Upper frame plate behind the tank of a spraying drone, 500 a year, in chemical mist. Datum: machine centre, x sideways, y rearward, both sides alike, mm. It ties two beams (M5 at x 155.5, y 131 and 151) and two 56 mm corner blocks on the 45° lines (M5 at radii 252 and 270, 22 off the line). Each line carries 265 N of rotor thrust at radius 866. The tank ends at y 78. A 172 x 102 battery drops through at y 148. Its latches at x 106 need holes: 7; 6, 10.5 ahead; 3, 9.5 behind (left: reversed). A sealed cover, corners (151, 204), (161, 236), (129, 300), takes M4 at (142, 234) and (114, 284). Under it: 4.2 board posts at (79, 220) and (79, 280), 14 mm lead bushes at (15, 226), looms at x 108 to 131, a 56 x 44 module at (0, 265).

The plate works in its own plane, as one flange of the frame, so flat sheet is enough: 3.04 mm 6061-T6, cut by laser and anodised against the mist. No bend or tool is needed.

The battery's bay is 176 x 105 mm, which leaves 2 mm at each side and 1.5 mm in front and behind. In front it narrows to 140 mm, and the two hooks this leaves keep the pack from sliding toward the tank. The front edge lies at y 84, 6 mm behind the tank.

The latches' plunger and stop pin are pressed in, so those holes are drilled and reamed in a jig instead of being left as the laser cuts them. Bolt holes have clearance, 5.5 mm for M5.

A window of 116 x 53 mm opens over the module and its plugs, and one of 23 x 54 mm at each side passes the loom. Two more pairs of windows take out weight. All have 6 mm corners.

The part in CadQuery (millimetres):

```python
"""Rear upper plate."""

from math import cos, radians, sin, sqrt
import cadquery as cq

PLATE_T = 3.04
BEAM_X = 155.5
BEAM_W = 25
BEAM_FACE = BEAM_X + BEAM_W / 2
LEG_Y, BEAM_BOLT_DY = 141, 10
BEAM_BOLT_Y = (LEG_Y - BEAM_BOLT_DY, LEG_Y + BEAM_BOLT_DY)
BLOCK_R, BLOCK_L, BLOCK_W = 244, 34, 56
BLOCK_BOLTS = [(x, y) for x in (8, 26) for y in (-22, 22)]
REAR_EDGE = 84
TAIL = 300
BAY_X, BAY_Y, BAY_HOOK = 88, (95.5, 200.5), 70  # battery bay
CLEAR = {3: 3.4, 4: 4.5, 5: 5.5, 6: 6.6, 8: 9}
REAR_PLAN = [(151, 204), (161, 236), (129, TAIL)]
REAR_BOSSES = [(s * x, y) for s in (1, -1) for x, y in ((142, 234), (114, 284))]
LEAD_WINDOW, MODULE_WINDOW = (108, 131, 219, 273), (-58, 58, 239, 292)
PACK_Y = sum(BAY_Y) / 2
PACK_LEAD_X = 15
PACK_LATCH_X = 106
RIVET_NUT = (7, 10)
DETENT_R = 10.5
PLUNGER = (6, 6)
STOP_R, STOP_PIN = 9.5, (3, 8)
BOARD_Y = 250
BOARD_POST = (4.2, 8)
BOARD_SCREWS = [(x, y) for x in (-79, 79) for y in (-30, 30)]
PACK_LEAD_Y = -24
GLANDS = [(s * PACK_LEAD_X, BOARD_Y + PACK_LEAD_Y) for s in (1, -1)]
LUG_HOLE = 14


def both_sides(half):
    """The corners of a right half, and their mirror images."""
    return [*half, *[(-c[0], *c[1:]) for c in half[::-1]]]


def corner_point(x, y, angle):
    """A place on a corner block, in the frame's x and y."""
    a = radians(angle)
    return (BLOCK_R + x) * cos(a) - y * sin(a), (BLOCK_R + x) * sin(a) + y * cos(a)


def plate_corner(way):
    """The plates' edge round the right corner block; way is -1 in front and 1 behind."""
    tips = [corner_point(BLOCK_L, y, 45) for y in (-BLOCK_W / 2, BLOCK_W / 2)]
    return [(BEAM_FACE, way * (BEAM_FACE - BLOCK_W / sqrt(2)), 6), *[(x, way * y, 2) for x, y in tips]]


def paired(*windows):
    """Windows on the right, and their mirror images."""
    return [w for near, far, *along in windows for w in ((near, far, *along), (-far, -near, *along))]


def latch_points(y):
    """Places at y along each latch, which face opposite ways."""
    return [(s * PACK_LATCH_X, PACK_Y - s * y) for s in (1, -1)]


FRAME_BOLTS = [corner_point(x, y, a) for a in (45, 135) for x, y in BLOCK_BOLTS] + [
    (s * BEAM_X, y) for s in (1, -1) for y in BEAM_BOLT_Y
]

bay = [(BAY_X, BAY_Y[1], 3), (BAY_X, BAY_Y[0], 3), (BAY_HOOK, BAY_Y[0], 3), (BAY_HOOK, REAR_EDGE, 3)]
corners = both_sides(
    [*bay, (BEAM_FACE, REAR_EDGE, 3), *plate_corner(1), (*REAR_PLAN[1], 10), (*REAR_PLAN[2], 10)]
)

plate = cq.Workplane("XY").polyline([c[:2] for c in corners]).close().extrude(PLATE_T)
for x, y, radius in corners:
    plate = plate.edges(cq.selectors.NearestToPointSelector((x, y, PLATE_T / 2))).fillet(radius)

# lead ways and lightening
for x0, x1, y0, y1 in [MODULE_WINDOW, *paired(LEAD_WINDOW, (66, 100, 230, 270), (116, 139, 96, 176))]:
    window = (
        cq.Workplane("XY")
        .center((x0 + x1) / 2, (y0 + y1) / 2)
        .rect(x1 - x0, y1 - y0)
        .extrude(PLATE_T)
        .edges("|Z")
        .fillet(6)
    )
    plate = plate.cut(window)

result = (
    plate.faces(">Z")
    .workplane(origin=(0, 0, 0))
    .pushPoints(FRAME_BOLTS)
    .hole(CLEAR[5])
    .pushPoints(REAR_BOSSES)
    .hole(CLEAR[4])
    .pushPoints([(x, BOARD_Y + y) for x, y in BOARD_SCREWS])
    .hole(BOARD_POST[0])
    .pushPoints(GLANDS)
    .hole(LUG_HOLE)
    # a latch's rivet nut, detent and stop pin
    .pushPoints(latch_points(0))
    .hole(RIVET_NUT[0])
    .pushPoints(latch_points(DETENT_R))
    .hole(PLUNGER[0])
    .pushPoints(latch_points(-STOP_R))
    .hole(STOP_PIN[0])
)
```
